Centre housing of a hand-operated vacuum ball valve, 2,000 a year. Datum: ball centre; x along the pipe, z up the stem.

- Holds a 40 mm ball between two seats, 43.9 mm across, lying from x = 13.7 to 17.9 at each end.
- End caps meet it at x = ±19 on a face 52 mm across. Their 48.7 mm spigots reach in to x = ±18 and press an O-ring, 43.7 × 1.8, round each seat.
- Stem: 10.95 mm, with an O-ring between z = 24.2 and 26.2. Its 15 mm thrust washer bears upwards at z = 23.
- Packing 14.95 mm across, z = 26.5 to 30. On it stands the bush that guides the stem, its foot 14.95 mm across and reaching up to z = 33. Above that foot an M16×1 gland, head underside at z = 40.4.
- Four M8 studs at y, z = ±23, pulling 9 kN each.
- Lever tab 8 mm wide, 12.5 to 15.5 mm from the stem's axis, down to z = 32.5. It needs stops 90° apart for 16 N m.
- 16 bar, vacuum, 150 °C.

The shape is a thin barrel with a neck, ears and stops, so it is investment cast in 316 and then machined where it seals or guides.

- The barrel is 49 mm outside and 42 inside. Hoop stress at 16 bar is 1.6 × 21 / 3.5 = 10 MPa.
- Bands of 53 mm thicken the ends, where 48.8 mm recesses take O-ring and spigot. The recess floor at 16.65 leaves 1.35 mm for the 1.8 cord: 25% squeeze.
- The end face is 1.6 mm wide. Stud load puts 36,000 / 253 = 142 MPa on it, below the yield, which is 205 MPa cold but only about 160 MPa at 150 °C.
- The stem hole is 11.2 mm, with a tapered lead-in below for the O-ring.
- The neck ends at z = 38, which leaves the gland 2.4 mm to tighten.
- Two ears, 5.5 mm thick, hang the body on the upper studs while the nuts are slack. The lower studs pass outside the bands.
- Two stops stand on the neck. Two lugs on ribs are there for a lever lock.

CAD program (CadQuery, mm):

```python
"""Body."""

import cadquery as cq
from math import hypot, radians, tan

EDGE = 0.5
BREAK = 0.2
LEAD_IN_ANGLE = 30
LEAD_IN_SLOPE = tan(radians(LEAD_IN_ANGLE))
CAST_R = 1  # radius on cast edges
STUD_AT, STUD_HOLE = 23, 8.5
CORD_DEPTH = 1.35
CORD_ROOM = 2.4
BODY_END, BARREL_D, BAND_D, BAND_FROM, BAND_RAMP = 19, 49, 53, 12.5, 2.5
PANEL_AT, PANEL_H = 25.5, 12.5
EAR_R, EAR_T = 7.5, 5.5
NECK_D, NECK_TOP, NECK_FILLET = 22.5, 38, 2
LUG_LOW, LUG_TOP = 33, 36.5
LOCK_W, LOCK_REACH, RIB_T, RIB_REACH = 8.5, 17, 3, 15
STOP_REACH, STOP_W, STOP_LOW, STOP_TOP = 15.5, 6, 32.5, 37
CAVITY_D, POCKET_D, POCKET_FLOOR, SPIGOT_END = 42, 44, 13.5, 18
RECESS_D, RECESS_FLOOR = POCKET_D + 2 * CORD_ROOM, SPIGOT_END - CORD_DEPTH  # takes the O-ring and the cap's spigot
STEM_HOLE, THRUST_SEAT_D, THRUST_TOP = 11.2, 15.5, 23  # the stem runs clear of this hole
LEAD_IN = 0.8  # takes the stem's O-ring into its hole
BOX_D, BOX_FLOOR, TAP_DEPTH = 15, 26.5, 7.5  # the box is plain to above the packing
GLAND_D = 16
TAB_W = 8


def boss(d, low, high):
    """A round on the z axis, between two heights."""
    return cq.Workplane("XY", origin=(0, 0, low)).circle(d / 2).extrude(high - low)


def barrel_round(d, length):
    """A round on the x axis, centred on the origin."""
    return cq.Workplane("XY").cylinder(length, d / 2).rotate((0, 0, 0), (0, 1, 0), 90)


def body_form():
    """The outside of the body as it is cast."""
    barrel, band, neck = BARREL_D / 2, BAND_D / 2, NECK_D / 2

    def at_ear_root(edge):
        """Whether an edge runs where the ears meet the barrel."""
        return all(
            abs(p.x) < EAR_T and abs(hypot(p.y, p.z) - barrel) < 0.01
            for p in (edge.startPoint(), edge.endPoint())
        )

    ears = (
        cq.Workplane("YZ", origin=(-EAR_T / 2, 0, 0))
        .polyline([(0, 0), (STUD_AT, STUD_AT), (-STUD_AT, STUD_AT)])
        .close()
        .offset2D(EAR_R)
        .extrude(EAR_T)
        .faces("|X")
        .edges()
        .fillet(CAST_R)
        .union(barrel_round(BARREL_D, 2 * BODY_END))
    )
    ears = ears.edges().filter(at_ear_root).fillet(CAST_R)

    lock_lug = (
        cq.Workplane("XY", origin=(0, 0, LUG_LOW))
        .box(LOCK_REACH, LOCK_W, LUG_TOP - LUG_LOW, centered=(False, True, False))
        .edges()
        .fillet(CAST_R)
    )

    # Barrel and neck, blended
    form = (
        barrel_round(BARREL_D, 2 * BODY_END)
        .union(boss(NECK_D, 0, NECK_TOP))
        .edges("%BSPLINE")
        .fillet(NECK_FILLET)
        .union(ears)
    )

    # A band at each end, and a rating panel between them on each side
    bands = (
        cq.Workplane("XY")
        .polyline([
            (BAND_FROM, band),
            (BODY_END, band),
            (BODY_END, CAVITY_D / 2),
            (BAND_FROM - BAND_RAMP, CAVITY_D / 2),
        ])
        .close()
        .revolve(360, (0, 0, 0), (1, 0, 0))
        .edges("%CIRCLE")
        .edges("<<X[1]")
        .fillet(CAST_R)
        .mirror("YZ", union=True)
    )
    form = form.union(bands).union(cq.Workplane("XY").box(2 * BAND_FROM, 2 * PANEL_AT, PANEL_H))

    # Lugs for a lever lock at open and shut, each on a rib.
    # The ribs' names are crossed: the open lever lies along +x, over shut_rib, and the shut lever along -y, over open_rib
    form = form.union(lock_lug.rotate((0, 0, 0), (0, 0, 1), -90)).union(lock_lug)
    shut_rib = (
        cq.Workplane("XZ")
        .polyline([
            (0, 0),
            (BODY_END - CAST_R, 0),
            (BODY_END - CAST_R, band),
            (RIB_REACH, LUG_LOW),
            (0, LUG_LOW),
        ])
        .close()
        .extrude(RIB_T / 2, both=True)
    )
    open_rib = (
        cq.Workplane("YZ")
        .polyline([(0, LUG_LOW), (-RIB_REACH, LUG_LOW), (-STUD_AT, band), (0, band)])
        .close()
        .extrude(RIB_T / 2, both=True)
    )
    form = form.union(shut_rib).union(open_rib)

    # Stop for the lever's tab at open
    stop = (
        cq.Workplane("XY", origin=(0, 0, STOP_LOW))
        .polyline([
            (0, -TAB_W / 2),
            (-STOP_REACH, -TAB_W / 2),
            (-STOP_REACH, -TAB_W / 2 - STOP_W),
            (0, EDGE - neck),
        ])
        .close()
        .extrude(STOP_TOP - STOP_LOW)
        .edges("|Z and <X")
        .fillet(EDGE)
    )
    return form.union(stop).union(stop.mirror((1, 1, 0)))


body = body_form().edges("<X or >X or >Z").chamfer(EDGE)
body = body.cut(barrel_round(CAVITY_D, 2 * BODY_END))
for d, floor in (POCKET_D, POCKET_FLOOR), (RECESS_D, RECESS_FLOOR):
    pocket = barrel_round(d, 2 * (BODY_END - floor))
    for end in (BODY_END, -BODY_END):
        body = body.cut(pocket.translate((end, 0, 0)))

# Neck: thrust seat and lead-in from inside; stem hole, packing box and gland thread from above
body = body.cut(boss(THRUST_SEAT_D, 0, THRUST_TOP))
for d, floor in (STEM_HOLE, 0), (BOX_D, BOX_FLOOR), (GLAND_D, NECK_TOP - TAP_DEPTH):
    body = body.cut(boss(d, floor, NECK_TOP))
body = body.faces(">Z").edges(cq.selectors.RadiusNthSelector(0)).chamfer(BREAK)
lead_in = cq.Solid.makeCone(
    STEM_HOLE / 2 + LEAD_IN * LEAD_IN_SLOPE, STEM_HOLE / 2, LEAD_IN, pnt=cq.Vector(0, 0, THRUST_TOP)
)
body = body.cut(cq.Workplane(obj=lead_in))

stud_holes = (
    cq.Workplane("YZ", origin=(-EAR_T / 2, 0, 0))
    .pushPoints([(STUD_AT, STUD_AT), (-STUD_AT, STUD_AT)])
    .circle(STUD_HOLE / 2)
    .extrude(EAR_T)
)
body = body.cut(stud_holes)

result = body
```
